The nose of a toy car lifts off and becomes a weapon in the toy robot's fist; this is its floor, 100,000 a year. It rests on two shelves. From their plane and the rear pair of sockets, in mm: the sockets, 3.25 wide and 3.8 deep, lie 10.2 each side of centre, at 0 and 24 ahead. Edges to catch under lie 10.95 each side, 14 ahead and 7.5 down, in slots 8.6 long. Between the shelves a gap 13.4 wide is free to 28 down. The nose shell above is 27.7 wide inside, and 19.8 at 66 ahead. Its two bosses for 2.6 mm screws end on the centre line, 3 behind and 14 up, and 40 ahead and 5 up, each in a 4.6 spigot 1 long. A steering column, 8 thick, points back and 10 degrees up, and folds down by 90 degrees on a 2.5 pin 13 behind and 15.5 up. The fist takes a 5 mm peg; its mouth is 7.7 wide and 1 deep, and it grips from 3.6 below the mouth's floor. The fist's guard stands 7 above that floor, and the yoke on the folded column, which reaches 13.8 down, must clear it. The nose should come off by hand at about 10 N.

Everything this floor does points up or down, so it can be one ABS moulding with an almost straight pull: a 1.6 mm plate, with one core pin for the column's hole.

Four 3 mm pegs, 3.4 mm long, locate it. Between them two hooks, 8 mm wide and 1.1 mm thick, reach under the edges with a 0.4 mm catch. Bending them takes 1.5 × 1.1 × 0.4 / 7.5² = 1.2 % strain, fit for repeated use, and the barbs' 45 degree backs let a pull release them. Each takes 2200 × 8 × 1.1³ × 0.4 / (4 × 7.5³) = 5.6 N to bend, so at a friction of 0.3 to 0.5 it lets go at 10 to 17 N. Pulled straight up, the nose thus takes 21 to 33 N, two to three times what is asked, so it is to be lifted by its front: at 66 ahead it tips about its back edge, some 20 behind, and comes off at 34 / 86 of that, 8 to 13 N. Windows over the barbs let the mould shape those backs.

The grip hangs in the gap, 21.5 mm long and 7 mm across at its shoulder, which seats in the fist's mouth. This length keeps the folded yoke 21.5 − 7 − 13.8 = 0.7 mm above the guard. Its 5 mm peg is 5.5 mm long, so about 1.5 mm of it is gripped, short of its chamfered tip. Both are cored from above.

On top, two cheeks hold the column's pin, the end of a slot stops the folded column, and two tubes take screws into the nose shell.

The model, in build123d:

```python
"""Nose floor, in the car's frame: x is across, the nose points to -y, z is up. The shelves' plane is z = 33, and the rear sockets lie at y = -98."""

import math
from functools import cache
from build123d import *

WALL = 1.6
DRAFT = 1.0
RIB_DRAFT = 0.6
GAP = 0.2  # between faces that move past each other
PEG_D = 3.0
KNURL = 0.04  # interference of an axle under its knurl
LEAD = 0.4  # lead-in chamfer of pegs, spigots, pins and holes
CLEAR_D = 2.8
WELL_D = 5.4
TUBE_D = 8.2
SPIGOT_D, SPIGOT_H = 4.6, 1.0
SEAT = SPIGOT_H + WALL  # from the seam to the screw's head
PIN_D = 2.5
PIN_L = 13.5
PIN_HEAD_D = 4.0
PIN_HOLE = PIN_D - KNURL
GRIP_D = 5.0  # the fists take the usual 5 mm peg of toy weapons
COLUMN_PIN = (-85.0, 48.5)  # y, z
TOP, FRONT, SIDE = "z", "y", "x"  # a sketch is drawn in (x, y), (x, z) or (y, z)


def point(view, u, v, height):
    return Vector({TOP: (u, v, height), FRONT: (u, height, v), SIDE: (height, u, v)}[view])


def rect(u0, u1, v0, v1):
    return [(u0, v0), (u1, v0), (u1, v1), (u0, v1)]


def flip(outline):
    return [(-u, *rest) for u, *rest in outline]


def both(half):
    """A symmetric outline from its right half."""
    return list(half) + [p for p in flip(half[::-1]) if p[0]]


def pair(*outlines):
    """Each outline and its mirror image."""
    return [side for outline in outlines for side in (outline, flip(outline))]


def heading(a, b):
    length = math.dist(a[:2], b[:2])
    return (b[0] - a[0]) / length, (b[1] - a[1]) / length


def corners(outline):
    return zip(outline[-1:] + outline[:-1], outline, outline[1:] + outline[:1])


def inset(outline, by):
    """The outline moved inward. A third number at a corner is its radius."""
    turn = math.copysign(1, sum(b[0] * c[1] - b[1] * c[0] for _, b, c in corners(outline)))
    moved = []
    for a, b, c in corners(outline):
        p, q = heading(a, b), heading(b, c)
        reach = turn * by / (1 + p[0] * q[0] + p[1] * q[1])
        convex = math.copysign(1, turn * (p[0] * q[1] - p[1] * q[0]))
        moved.append((b[0] - reach * (p[1] + q[1]), b[1] + reach * (p[0] + q[0]), *(max(r - convex * by, 0.2) for r in b[2:])))
    return moved


def sketch(view, outline, height, slope=0.0):
    """The outline as a wire at that height, which rises by slope along v."""
    at = lambda u, v: point(view, u, v, height + slope * v)
    turns = []
    for a, b, c in corners(outline):
        if len(b) == 2:
            turns.append([at(*b)])
            continue
        p, q = heading(b, a), heading(b, c)
        half = math.acos(p[0] * q[0] + p[1] * q[1]) / 2
        leg, sag = b[2] / math.tan(half), b[2] / math.sin(half) - b[2]
        middle = heading((0, 0), (p[0] + q[0], p[1] + q[1]))
        turns.append([at(b[0] + k * way[0], b[1] + k * way[1]) for k, way in ((leg, p), (sag, middle), (leg, q))])
    edges = []
    for here, after in zip(turns, turns[1:] + turns[:1]):
        if len(here) == 3:
            edges.append(Edge.make_three_point_arc(*here))
        if (after[0] - here[-1]).length > 1e-6:
            edges.append(Edge.make_line(here[-1], after[0]))
    return Wire(edges)


def stack(view, outline, levels, wall=0.0, slope=0.0):
    """A loft of the outline through levels (height, inset). With a wall: the room inside it."""
    section = [(h, -by) for h, by in levels] + [(levels[-1][0], -99), (levels[0][0], -99)]
    while wall:
        moved = inset(section, wall)
        lost = [k for k in range(len(section) - 3) if sum(p * q for p, q in zip(heading(*section[k:k + 2]), heading(*moved[k:k + 2]))) < 0]
        if not lost:
            section = moved
            break
        k = lost[0]  # a bevel that is smaller than the wall has no face inside
        a, b, p, q = section[k], section[k + 1], heading(section[k - 1], section[k]), heading(section[k + 1], section[k + 2])
        run = ((b[0] - a[0]) * q[1] - (b[1] - a[1]) * q[0]) / (p[0] * q[1] - p[1] * q[0])
        section[k:k + 2] = [(a[0] + run * p[0], a[1] + run * p[1])]
    return Solid.make_loft([sketch(view, inset(outline, -by), h, slope) for h, by in section[:-2]], ruled=True)


def rise(start, end, draft, bevel):
    """Levels from start to end: a drafted wall, then a bevel (one size, or its height and its width)."""
    high, wide = bevel if isinstance(bevel, tuple) else (bevel, bevel)
    lean = (abs(end - start) - high) * math.tan(math.radians(draft))
    return [(end - math.copysign(high, end - start), lean)] + [(end, lean + wide)] * bool(high)


def pad(view, outline, start, end, draft=DRAFT, bevel=0.0, wall=0.0, slope=0.0):
    """The outline extruded from start to end, narrowing by the draft. With a wall: the room inside, open at start."""
    past = (wall + 1) * (wall > 0)
    base = (start - math.copysign(past, end - start), -past * math.tan(math.radians(draft)))
    return stack(view, outline, [base] + rise(start, end, draft, bevel), wall, slope)


def pads(view, outlines, start, end, draft=0.0, bevel=0.0):
    return [pad(view, outline, start, end, draft, bevel) for outline in outlines]


def ribs(view, outlines, tip, root):
    """Ribs that thicken from their tips toward the wall."""
    return pads(view, outlines, tip, root, -RIB_DRAFT)


def rod(view, centre, d, start, end, draft=0.0):
    """A round pad, d across at start."""
    base = Plane(point(view, *centre, start), z_dir=point(view, 0, 0, end - start))
    length = abs(end - start)
    if draft:
        return Solid.make_cone(d / 2, d / 2 - length * math.tan(math.radians(draft)), length, base)
    return Solid.make_cylinder(d / 2, length, base)


def rods(view, centres, d, start, end, draft=0.0):
    return [rod(view, centre, d, start, end, draft) for centre in centres]


def turned(section, axis=Axis.Z):
    """A section of (radius, height), revolved about z or y."""
    return Solid.revolve(Face(sketch(FRONT if axis == Axis.Z else TOP, section, 0)), 360, axis)


def spindle(view, centre, steps):
    """A round body through steps (height, diameter)."""
    section = [(0, steps[0][0]), *((d / 2, height) for height, d in steps), (0, steps[-1][0])]
    return Plane(point(view, *centre, 0), z_dir=point(view, 0, 0, 1)) * turned(section)


def pegs(view, centres, d, root, tip):
    """Round pegs with chamfered tips."""
    return [spindle(view, centre, [(root, d), (toward(tip, root, LEAD), d), (tip, d - 2 * LEAD)]) for centre in centres]


def pin_hole(view, centre, mouth, end, d=PIN_HOLE, headed=False):
    """A cross hole with a lead-in at its mouth; if headed, the pin's head is sunk before it. It runs on outward, as the mould's core pin does."""
    outside, wide = toward(mouth, end, -60), d + 1.5 * LEAD
    before = [(outside, PIN_HEAD_D + GAP), (mouth, PIN_HEAD_D + GAP)] if headed else [(outside, wide)]
    return spindle(view, centre, before + [(mouth, wide), (toward(mouth, end, 0.75 * LEAD), d), (end, d)])


def listed(tools):
    return [solid for tool in tools for one in (tool if isinstance(tool, list) else [tool]) for solid in one.solids()]


def join(*tools):
    add(listed(tools))


def cut(*tools):
    add(listed(tools), mode=Mode.SUBTRACT)


def toward(seam, far, distance):
    return seam + math.copysign(1, far - seam) * distance


def wells(view, spots, seam, far):
    """Counterbores for the screws' heads."""
    return rods(view, spots, WELL_D, toward(seam, far, SEAT), far, -RIB_DRAFT)


def tubes(view, spots, seam, far):
    return rods(view, spots, TUBE_D, seam, far, -RIB_DRAFT)


def screw_holes(view, spots, seam, far):
    """Seats for the spigots, and clearance for the screws."""
    return rods(view, spots, SPIGOT_D + 0.1, toward(seam, far, -1), toward(seam, far, SPIGOT_H + 0.1)) + rods(view, spots, CLEAR_D, seam, toward(seam, far, SEAT + 0.5))


SHELF_Z = 33.0
NOSE_PEGS = [(10.2, -98), (10.2, -122)]
NOSE_PEG_L = 3.4
CATCH_X, CATCH_Y, CATCH_Z = 10.95, -112.0, 25.5  # the edge that the hook's barb snaps under
CATCH_W, CATCH_T, CATCH_BARB = 8.0, 1.1, 0.45
NOSE_RIM = SHELF_Z
NOSE_SCREWS = [((0, -95), 47.0), ((0, -138), 38.0)]  # and the height of each seam
FLOOR_TOP = NOSE_RIM + WALL
FLOOR_PLAN = both([(8.8, -164), (11, -143), (11.8, -131), (13.5, -121), (13.5, -102.6), (11.9, -101.8), (11.9, -87), (10.3, -81)])
HANDLE, HANDLE_D, HANDLE_L, HANDLE_PEG_L = (0, -103), 7.0, 21.5, 5.5
COLUMN_D = 8.0
CHEEK_X = (COLUMN_D / 2 + 0.4, PIN_L / 2)


def catch_windows():
    """They let the mould shape the backs of the barbs."""
    face = CATCH_X - 0.05
    width = pad(TOP, rect(-20, 20, CATCH_Y - CATCH_W / 2, CATCH_Y + CATCH_W / 2), CATCH_Z - 2, FLOOR_TOP + 1, -RIB_DRAFT)
    return [width & pad(FRONT, section, -130, -100, 0) for section in pair([(face, CATCH_Z), (face + 1, CATCH_Z - 1), (face + 1.1, FLOOR_TOP + 1), (face - 0.1, FLOOR_TOP + 1)])]


def catch_hooks():
    """Each barb has a lead-in and a back of 45 degrees, so the nose peels off when its front is lifted."""
    face, tip, root = CATCH_X - 0.05, CATCH_Z - 2.2, NOSE_RIM + 0.5
    section = [(face - CATCH_T - 0.1, root), (face - CATCH_T, tip), (face - 0.4, tip), (face + CATCH_BARB, CATCH_Z - 0.7), (face + CATCH_BARB, root)]
    width = pad(TOP, rect(-20, 20, CATCH_Y - CATCH_W / 2, CATCH_Y + CATCH_W / 2), root, tip, RIB_DRAFT)
    return [(width & pad(FRONT, side, -130, -100, 0)).cut(*catch_windows()) for side in pair(section)]


def handle_core():
    shoulder = NOSE_RIM - HANDLE_L
    return spindle(TOP, HANDLE, [(FLOOR_TOP + 1, 4.5), (shoulder + WALL, 4), (shoulder + WALL, 2.3), (shoulder - HANDLE_PEG_L, 2.2)])


def cheek_hole():
    return pin_hole(SIDE, COLUMN_PIN, CHEEK_X[1], -CHEEK_X[1] - 1, headed=True)


@cache
def nose_floor_skin():
    y, z = COLUMN_PIN
    with BuildPart() as floor:
        join(pad(TOP, FLOOR_PLAN, NOSE_RIM, FLOOR_TOP))
        join(ribs(TOP, pair(rect(*CHEEK_X, y - 3.5, y + 3.5)), z + 3.2, FLOOR_TOP - 0.5), *(tubes(TOP, [spot], seam, FLOOR_TOP - 0.5) for spot, seam in NOSE_SCREWS))
        join([pad(TOP, side, FLOOR_TOP, z - 4) for side in pair(rect(CHEEK_X[0] + 1, CHEEK_X[1] + 3.2, y - 0.8, y + 0.8))])
        cut(*(screw_holes(TOP, [spot], seam, NOSE_RIM) for spot, seam in NOSE_SCREWS))
        cut(pad(TOP, rect(-COLUMN_D / 2 - GAP, COLUMN_D / 2 + GAP, y - 1.9, -70), NOSE_RIM, FLOOR_TOP, 0))  # its end stops the folded column
        cut(catch_windows(), handle_core())
    return floor.part


shoulder = NOSE_RIM - HANDLE_L
with BuildPart() as floor:
    add(nose_floor_skin())
    join(pegs(TOP, NOSE_PEGS + flip(NOSE_PEGS), PEG_D, NOSE_RIM, NOSE_RIM - NOSE_PEG_L), catch_hooks())
    join(rod(TOP, HANDLE, HANDLE_D, shoulder, NOSE_RIM, -DRAFT), pegs(TOP, [HANDLE], GRIP_D, shoulder, shoulder - HANDLE_PEG_L))
    cut(handle_core(), cheek_hole(), *(wells(TOP, [spot], seam, NOSE_RIM) for spot, seam in NOSE_SCREWS))

result = floor.part
```
